Beside a servo motor on a robot arm, a bundle of moving cables up to 20 mm thick needs a firm hold 80 mm above the casting. The motor is 174 mm square and stands on the same machined face; two M8 threads lie 105 mm from its axis, 36 mm apart, square to the line from the axis. The bundle crosses that line just outside the support, is fixed with cable ties, and tugs gently at every move. The arm uses three, so 450 are made a year.

The load is only the tug of a cable, so an angle of 4 mm steel sheet, laser-cut, bent once and zinc-plated, is stiff enough. It is 60 mm wide to take both screws. The foot is 34 mm long and points at the motor: its end stands 93 mm from the axis, 6 mm clear of the motor's side. The leg rises on the outer edge, where the bundle can lie against a flat face.

The leg is 105 mm high, so metal remains above the tie. Two slots of 6 by 12 mm lie 12 mm below and above the 80 mm level. A tie passes through both and pulls the bundle onto the 18 mm land between them. The slots' 2 mm corners leave 8 mm of straight edge for the tie to lie on. They don't keep it from being cut: it bends over the slots' long edges, and the moving bundle crosses the leg's side edges. Left sharp by the laser, these edges would cut the tie and chafe the cables. So the blank is rounded by 0.5 mm round both slots and along its whole outline, on both faces, before it is bent and plated. Of the land, 17 mm stay flat.

The part in CadQuery (millimetres):

```python
"""Cable mast. It stands on the casting at z = 0; x points away from the motor, whose axis lies at x = -127."""

import cadquery as cq

CLEARANCE = {3: 3.4, 4: 4.5, 5: 5.5, 6: 6.6, 8: 9, 10: 11, 12: 13.5, 16: 17.5, 20: 22}

MAST_W, MAST_T, MAST_FOOT, MAST_LEG, MAST_HOLES = 60, 4, 34, 105, (22, 18)
MAST_TIE = 80  # from the foot
MAST_EDGE = 0.5  # rounding, for the tie and the bundle

slots = (
    cq.Workplane("YZ")
    .pushPoints([(0, MAST_TIE + way * 12) for way in (-1, 1)])
    .rect(12, 6)
    .extrude(-MAST_T)
    .edges("|X")
    .fillet(2)
)
holes = (
    cq.Workplane("XY")
    .pushPoints([(-MAST_HOLES[0], way * MAST_HOLES[1]) for way in (-1, 1)])
    .circle(CLEARANCE[8] / 2)
    .extrude(MAST_T)
)

mast = (
    cq.Workplane("XZ", origin=(0, MAST_W / 2, 0))
    .polyline([
        (-MAST_FOOT, 0),
        (0, 0),
        (0, MAST_LEG),
        (-MAST_T, MAST_LEG),
        (-MAST_T, MAST_T),
        (-MAST_FOOT, MAST_T),
    ])
    .close()
    .extrude(MAST_W)
    # The bend, inside and outside
    .edges(cq.selectors.NearestToPointSelector((-MAST_T, 0, MAST_T)))
    .fillet(MAST_T)
    .edges(cq.selectors.NearestToPointSelector((0, 0, 0)))
    .fillet(2 * MAST_T)
    # The corners of the foot and of the leg
    .edges("|Z and <X")
    .fillet(8)
    .edges("|X and >Z")
    .fillet(8)
    .cut(holes)
    .cut(slots)
)

# From the leg's upright edges the rounding runs on round both slots and the whole outline
mast = (
    mast.edges("|Z")
    .edges(cq.selectors.BoxSelector((-MAST_T - 1, -MAST_W, 0), (1, MAST_W, MAST_LEG)))
    .fillet(MAST_EDGE)
)

result = mast
```
